Outermost of three nested vapour chimneys in an oil diffusion pump. Heights are from the boiler floor's top; 0° faces the foreline.
- Floor: a step 110.4 mm across centres the foot on a ledge at −5 mm. A 2.5 mm pin at 0°, axis at −3.5 mm, sticks out 3 mm and must set the angle.
- Barrel: 118 mm bore. The chimney lifts out through 116 mm.
- Foreline opening: at 0°, from 36 to 62 mm; gas must reach it round the chimney.
- Ejector: 19.6 mm outside, 13 mm throat, welded in at 0°, 49 mm up.
- A skirt of 84.6 mm bore rests on top at 145 mm, overlapping by 3 mm. The next chimney, 62 mm across, passes through the top.
- Outlets, with the ejector: 68 % of the stack's total. The inner chimneys have 490 mm².
- Oil condensed outside must run back in.
- An aluminium tie rod clamps the stack; 220 °C.
- 200 a year.

The foot must be wide to cover the boiler, and the upper part narrow to leave room for gas and the skirt. That makes a bell: 114 mm across at the foot, 84 mm above, with a 45° cone between. The cone ends about 27 mm up, below the foreline opening.

I spin it from 1.5 mm aluminium sheet, with corners rounded to 3 mm. Turned from solid it would need a 4.1 kg bar (π/4 × 11.4² × 15 cm³ × 2.7 g). Aluminium also grows with the tie rod, so the clamping lasts.

A ring of 24 holes, 7 mm across, has 924 mm². With the ejector's 133 mm² that is 68 % of the total. The holes lie 7.5 mm below the top, just clear of the skirt's seat.

Six 4 mm holes at floor level let oil back in. A notch 3 mm wide and 4 mm high fits over the pin; at any other angle the foot rides on the pin and can't seat, so the ejector always faces the foreline. The 63.2 mm top hole clears the next chimney by 0.6 mm all round.

The model, in CadQuery:

```python
"""Outer chimney. It seats only with its notch over the floor's pin, and its ejector then faces the foreline."""

import math

import cadquery as cq

FLOOR_Z = 26
FLOOR_T = 8
FLOOR_PAD = 1.5
FLOOR_RIM = 1.5
FLOOR_LEDGE = FLOOR_PAD + FLOOR_RIM
KEY_D = 2.5
KEY_UP = 1.5
ARM_Z = 83
JET_WALL = 1.5
JET_PLAY = 0.6
JET_SHOULDER = 1
VAPOUR_DROP = 7.5
SPIN_R = 3
OUTER = (84, 145, 24, 7)
MIDDLE = (60, 178, 16, 5)
BELL_D, BELL_H, BELL_FOOT, NOTCH_W, OIL_HOLES, OIL_HOLE, OIL_HOLE_Z = 114, 11, FLOOR_LEDGE - FLOOR_T, 3, 6, 4, -0.5
EJECTOR_D = 20


def around(count):
    return [360 * (k + 0.5) / count for k in range(count)]


def pierce(body, d, z, angles, size, depth=6):
    """Cut holes through a round wall, pointing outward."""
    drill = cq.Workplane("YZ", origin=(d / 2, 0, z)).circle(size / 2).extrude(depth, both=True)
    for angle in angles:
        body = body.cut(drill.rotate((0, 0, 0), (0, 0, 1), angle))
    return body


def bell():
    """The spun wall: down its inside from the centre hole to the foot, and back up its outside."""
    r, foot, top = OUTER[0] / 2 - JET_WALL, BELL_D / 2 - JET_WALL, OUTER[1] - JET_WALL
    hole = MIDDLE[0] / 2 + JET_SHOULDER + JET_PLAY

    # centres of the two bends at the ends of the 45 degree slope
    setback = SPIN_R * math.tan(math.radians(22.5))
    upper_x, upper_z = r + SPIN_R, BELL_H + foot - r + setback
    lower_x, lower_z = foot - SPIN_R, BELL_H - setback
    inside = SPIN_R * math.sqrt(0.5)
    upper_outside = (SPIN_R - JET_WALL) * math.sqrt(0.5)
    lower_outside = (SPIN_R + JET_WALL) * math.sqrt(0.5)

    return (
        cq.Workplane("XZ")
        .moveTo(hole, top)
        .lineTo(r - SPIN_R, top)
        .tangentArcPoint((r, top - SPIN_R), relative=False)
        .lineTo(r, upper_z)
        .tangentArcPoint((upper_x - inside, upper_z - inside), relative=False)
        .lineTo(lower_x + inside, lower_z + inside)
        .tangentArcPoint((foot, lower_z), relative=False)
        .lineTo(foot, BELL_FOOT)
        .lineTo(foot + JET_WALL, BELL_FOOT)
        .lineTo(foot + JET_WALL, lower_z)
        .tangentArcPoint((lower_x + lower_outside, lower_z + lower_outside), relative=False)
        .lineTo(upper_x - upper_outside, upper_z - upper_outside)
        .tangentArcPoint((r + JET_WALL, upper_z), relative=False)
        .lineTo(r + JET_WALL, top - SPIN_R)
        .tangentArcPoint((r - SPIN_R, top + JET_WALL), relative=False)
        .lineTo(hole, top + JET_WALL)
        .close()
        .revolve(360, (0, 0), (0, 1))
    )


d, top, count, size = OUTER
part = bell()
part = pierce(part, d, top - VAPOUR_DROP, around(count), size)
part = pierce(part, BELL_D, OIL_HOLE_Z, around(OIL_HOLES), OIL_HOLE)
part = pierce(part, d, ARM_Z - FLOOR_Z - FLOOR_T, [0], EJECTOR_D)

notch = (
    cq.Workplane("YZ", origin=(0, 0, BELL_FOOT))
    .slot2D(2 * (KEY_UP + KEY_D), NOTCH_W, 90)
    .extrude(BELL_D)
)

result = part.cut(notch)
```
